- The undriven bearing of a walking robot's hip joint: it turns on a fixed pivot and carries one cheek of a sheet yoke.
- Datum: the servo case's face, distances outward along the pivot.
- The pivot is 5.5 diameter and 6 long, moulded in PA6-GF30 with the servo case, with an M3 thread in its end. An M3 screw with a flange head, 7 diameter and 1.6 high, keeps the horn on.
- Sheet 1.2 thick covers the case face, open round the pivot. Two screw heads reach 2.5 from the face, no nearer to the axis than 8.5.
- The yoke's cheek lies at 8.5. Four 2 × 6 tapping screws come through it at 7 from the axis, 90° apart, and it has a 7.6 hole in the middle.
- Motion: 90° of slow swing. Radial load: up to 25 N.
- 3,000 a year, unlubricated, in dry rooms.

Screw heads beside the pivot keep the flange away from the case, while the bearing wants length. So the part is a 20 mm disc, 4 mm thick, on a narrower 10 mm hub that reaches in between the heads and stops 0.4 mm short of the sheet.

The bore is 5.7 mm, giving 0.2 mm of play, with a lead-in. On roughly 3.7 mm of full bore, 25 N is 25/(5.5 × 3.7) = 1.2 MPa, light enough for PA6-GF30 to swing slowly on the pivot without a bush. The pivot is the same plastic, though, and such a pair wears faster when dry than nylon on steel, so the play should be measured again after the first hours of walking.

The retaining screw must not clamp the joint. Its head seats on the pivot's end, 0.3 mm clear of the recess floor, and stays below the yoke's face.

Four 1.6 mm pilots go right through for the tapping screws. Between them, four blind 3 mm holes thin the section. It is moulded, parted at the outer face, with 1° of draft on all but the bore and the pilots, which are short enough to draw straight.

The model, in FreeCAD:

```python
"""Free horn. z runs outward along the pivot; z = 0 lies 3 mm out from the servo case's face."""

import math
import FreeCAD as App
import Part
from FreeCAD import Vector

PILOT_2 = 1.6
LEAD_IN = 0.4
DRAFT = 1.0
PIVOT_D, PIVOT_L = 5.5, 6.0
ARM_T = 5.5
FREE_Z = -3.0
HUB_D, HUB_L = 10.0, 1.4
RECESS_D = 7.6
PIVOT_PLAY = 0.2
END_PLAY = 0.3
PCD = 14.0
DIAGONAL = PCD / 2 * math.cos(math.radians(45))
PILOTS = [(DIAGONAL, DIAGONAL), (-DIAGONAL, -DIAGONAL)]
WELLS = [(DIAGONAL, -DIAGONAL), (-DIAGONAL, DIAGONAL)]
HORN_HOLES = [(PCD / 2, 0), (0, PCD / 2), (-PCD / 2, 0), (0, -PCD / 2)]
HORN_D = 20.0
HORN_T = 4.0


def peg(places, diameter, start, end, draft=0.0):
    """Round bosses or cored holes along z, of that diameter at start and narrowing toward end."""
    length = abs(end - start)
    direction = Vector(0, 0, 1 if end > start else -1)
    radius = diameter / 2
    if draft:
        end_radius = radius - length * math.tan(math.radians(draft))
        return [Part.makeCone(radius, end_radius, length, Vector(x, y, start), direction) for x, y in places]
    return [Part.makeCylinder(radius, length, Vector(x, y, start), direction) for x, y in places]


def bore(shape, places, diameter, start, end, draft=0.0):
    return shape.cut(peg(places, diameter, start, end, draft))


CENTRE = [(0, 0)]
PIVOT_SEAT = PIVOT_L + FREE_Z - END_PLAY


def pivot_seat(shape):
    """Cuts the bore that runs on the servo's pivot, and the recess for the screw that keeps it there."""
    shape = bore(shape, CENTRE, PIVOT_D + PIVOT_PLAY, -HUB_L, ARM_T)
    shape = bore(shape, CENTRE, PIVOT_D + PIVOT_PLAY + 2 * LEAD_IN, -HUB_L, 2 * LEAD_IN - HUB_L, 45)
    return bore(shape, CENTRE, RECESS_D, ARM_T, PIVOT_SEAT, DRAFT)


def horn_blank(diameter):
    """A disc with four pilots on a hub."""
    under = ARM_T - HORN_T
    disc = peg(CENTRE, diameter, ARM_T, under, DRAFT)[0]
    hub = peg(CENTRE, HUB_D, under, -HUB_L, DRAFT)[0]
    horn = disc.fuse(hub).removeSplitter()
    horn = bore(horn, HORN_HOLES, PILOT_2, under, ARM_T)
    return bore(horn, [(x * 1.04, y * 1.04) for x, y in PILOTS + WELLS], 3, under, ARM_T - 1.5, DRAFT)  # coring


result = pivot_seat(horn_blank(HORN_D)).removeSplitter()
Part.show(result)
```
